Design the seat member for a row of four conical tubes. Two of them, centred 5.25 mm either side of the row's axis, form a slot that carries the cones. A rack has two rows, so 80,000 are needed a year.

Take x from the middle of the rack. The member rests on two 2.7 mm round mild steel wires centred at x = ±73.1, which lie on the bench, and is welded to them. The tubes stand at x = ±18.75 and ±56.25. Each cone widens 0.75 mm in radius per mm of height from a 5.5 mm tip.

A full tube presses each member with 0.35 N down and 0.46 N sideways, away from the slot. With all four in place the tips may sink 1 mm at most. A stray 10 N knock at mid-span must leave no bend. Overall length is limited to 153 mm by the freezer compartment. The rack is autoclaved at 121 °C and rinsed in dilute bleach.

The knock decides the wire, since the tubes alone would allow 2 mm. Over the 146.2 mm span, four tubes put 1.4 N down and 1.8 N sideways on it. In 2.7 mm steel that gives 0.10 mm of sag and 0.14 mm of spread. Since the cone drops as the slot opens, the tip sinks 0.10 + 0.14/0.75, about 0.3 mm. A 2 mm wire would let it sink 0.95 mm, just within the limit, and a 1.6 mm wire 2.3 mm.

The knock makes at most 10 x 146.2/4/1.93 = 189 MPa, below the 235 MPa yield of S235. In a 2 mm wire it would make 10 x 146.2/4/0.785 = 465 MPa and leave a bend.

The part is a plain length, straightened and cut from coil. A round wire gives the cone a smooth shoulder to slide down and holds no water. At 148.9 mm it ends level with the outer faces of the two wires that carry it, so each crossing has full contact for its weld. Both ends have a 0.3 mm chamfer, because the epoxy coat would be thin on a sharp cut edge and rust would start there.

CAD program (build123d, mm):

```python
"""Rail."""

from build123d import *

HEAVY = 2.7  # 12 gauge: this wire and the two that carry it
END_CHAMFER = 0.3  # deburred ends hold the coat
COLUMNS = 4
OPENING = 31
PITCH = 37.5
COLUMN_X = [(i - (COLUMNS - 1) / 2) * PITCH for i in range(COLUMNS)]
FRAME_X = COLUMN_X[-1] + (OPENING + HEAVY) / 2  # centre lines
LENGTH = 2 * FRAME_X + HEAVY
diameter = HEAVY
length = LENGTH

with BuildPart() as wire:
    with BuildSketch(Plane.YZ):
        Circle(diameter / 2)
    extrude(amount=length / 2, both=True)
    chamfer(wire.faces().filter_by(GeomType.PLANE).edges(), END_CHAMFER)

result = wire.part
```
